A bevel gear in a robot's wrist turns the drive through a right angle and carries the input gear of a 57:1 reducer. All distances run from the point where the two axes cross.

- Mating gear: 22 straight teeth, module 3, 20°, face 12 mm. The ratio is 1:1.
- Front bearing: 15 x 32 x 9 mm, from 39 to 48.
- Reducer's input gear: a sleeve from 48 to 113, shrunk on 15 mm, with a key 5 x 5 x 25 mm.
- Tail bearing: 12 x 28 x 8 mm, from 121 to 129.
- The gear goes in through a 74 mm bore.
- The mesh must be adjustable at assembly, and the sleeve held endwise.
- Peak torque 22 N m, with the reducer's losses, reversing; 1,900 rpm; grease.
- 600 a year.

Gear and stem are one piece, so no joint lies between the overhung teeth and their bearing. The blank is turned from 16MnCr5, the teeth and keyseat are milled, the piece is case-hardened, and the stem is ground for bearings and shrink fit.

Twenty-two teeth of module 3 measure 70.2 mm over the tips and pass the 74 mm bore. Peak load at the middle of the face is 22 / 0.0288 = 764 N, about 67 MPa at the root. Even taken as 12 mm round at the keyseat, the stem sees only 65 MPa in torsion.

The shoulder behind the teeth stands at 38.5 mm, half a millimetre short of the bearing. A shim picked for that gap sets the mesh. In a plain corner at this shoulder the grinding wheel would leave a radius, and the shim would not lie flat. So the wheel runs out in an undercut, 0.2 mm deep and 2 mm wide, from 38.5 to 40.5 mm. The undercut's own corner is turned to a radius of 0.2 mm at most, which ends inside the shim's 15 mm bore. The bearing keeps 7.5 mm of its 9 mm seat. The circlip groove begins at 113.5 mm, so a second shim takes up what is left behind the sleeve. The end steps down to 12 mm for the tail bearing.

CAD program (CadQuery, mm):

```python
"""Crown bevel."""

import math
import cadquery as cq

EDGE = 0.5
BEVEL_BACKLASH = 0.05

# The mitre gear
MODULE, COUNT, FACE = 3, 22, 12
BACK = 38  # from the apex to the back face
PITCH = MODULE * COUNT / 2
TOE_SCALE = 1 - FACE / (MODULE * COUNT * math.sqrt(0.5))

B6001_D, B6001_WIDTH = 12, 8
B6002_D = 15
CLIP_THICKNESS, CLIP_GROOVE_D = 1, 14.3  # DIN 471
SHIM = 0.5
UNDERCUT_W, UNDERCUT_DEPTH = 2, 0.2  # where the grinding wheel runs out; its corner radius is 0.2 at most, so that the shim lies flat
KEY_W, KEY_H, KEY_LENGTH, KEY_SHAFT = 5, 5, 25, 3  # DIN 6885 A, with the keyway depth in the shaft
CROWN_SEATS = (39, 121)


def half_tooth(module, count, r, backlash):
    """Half the angle that a 20 degree involute tooth takes at radius r."""
    pitch = module * count / 2
    involute = lambda at: math.tan(a := math.acos(min(1, pitch * math.cos(math.radians(20)) / at))) - a
    return (math.pi * module / 2 - backlash) / 2 / pitch + involute(pitch) - involute(r)


def cone_point(height, scale=1.0):
    """(r, z) of a mitre gear, so high above the pitch cone at the heel, scaled toward the apex."""
    lift = height * math.sqrt(0.5)
    return (round((PITCH + lift) * scale, 3), round((PITCH - lift) * scale, 3))


def mitre_head():
    """The outline of the blank from its front recess over the face cone to the back face."""
    toe, heel = cone_point(-1.5 * MODULE, TOE_SCALE), cone_point(MODULE)
    return [(0, toe[1]), toe, cone_point(MODULE, TOE_SCALE), heel, (round(heel[0] - BACK + heel[1], 3), BACK)]


def mitre_gap():
    """One flank of a gap on the unrolled back cone, as (across, height over the pitch cone), and the gap's floor."""
    count = COUNT * math.sqrt(2)
    pitch = MODULE * count / 2
    angle = lambda r: math.pi / count - half_tooth(MODULE, count, r, BEVEL_BACKLASH)
    radii = (max(pitch - 0.8 * MODULE, pitch * math.cos(math.radians(20))), pitch + 0.15 * MODULE, pitch + 1.15 * MODULE)
    return [(r * math.sin(angle(r)), r * math.cos(angle(r)) - pitch) for r in radii], -1.25 * MODULE


def mitre_teeth():
    """The straight bevel gaps, which run to the apex; a tooth stands on +x."""
    flank, floor = mitre_gap()

    def section(scale):
        spot = lambda across, height: (across * scale, height * scale)
        left, right = ([spot(s * a, h) for a, h in flank] for s in (1, -1))
        knee = [spot(s * 0.7 * flank[0][0], floor + 0.27 * (flank[0][1] - floor)) for s in (1, -1)]
        back_cone = cq.Plane(origin=(PITCH * scale, 0, PITCH * scale), xDir=(0, 1, 0), normal=(-1, 0, -1))
        return (
            cq.Workplane(back_cone)
            .moveTo(*left[0])
            .threePointArc(left[1], left[2])
            .lineTo(*right[2])
            .threePointArc(right[1], right[0])
            .spline([knee[1], spot(0, floor), knee[0], left[0]], includeCurrent=True)
            .wire()
            .val()
        )

    gap = cq.Solid.makeLoft([section(TOE_SCALE - 0.03), section(1.03)], True)
    turns = [360 * (k + 0.5) / COUNT for k in range(COUNT)]
    return cq.Workplane().newObject([gap.rotate(cq.Vector(0, 0, 0), cq.Vector(0, 0, 1), turn) for turn in turns])


# A bevel whose stem carries a reducer's input gear between two bearings
front, tail = CROWN_SEATS
clip, end = tail - 8, tail + B6001_WIDTH
shoulder = front - SHIM
seat, tail_seat = B6002_D / 2, B6001_D / 2
clip_z0 = clip + SHIM
clip_z1 = clip_z0 + CLIP_THICKNESS + 0.1

outline = [
    *mitre_head(),
    (10, BACK),
    (10, shoulder),
    # undercut
    (seat - UNDERCUT_DEPTH, shoulder),
    (seat - UNDERCUT_DEPTH, shoulder + UNDERCUT_W),
    (seat, shoulder + UNDERCUT_W),
    # groove for the retaining ring
    (seat, clip_z0),
    (CLIP_GROOVE_D / 2, clip_z0),
    (CLIP_GROOVE_D / 2, clip_z1),
    (seat, clip_z1),
    # tail, with its edges chamfered
    (seat, tail - 0.3),
    (seat - 0.3, tail),
    (tail_seat, tail),
    (tail_seat, end - EDGE),
    (tail_seat - EDGE, end),
    (0, end),
]

piece = cq.Workplane("XZ").polyline(outline).close().revolve(360, (0, 0), (0, 1))
piece = piece.cut(mitre_teeth())

# A closed keyway in the shaft, toward +x
keyway = (
    cq.Workplane("YZ", origin=(seat - KEY_SHAFT, 0, clip - 16))
    .slot2D(KEY_LENGTH, KEY_W, 90)
    .extrude(KEY_H)
)

result = piece.cut(keyway)
```
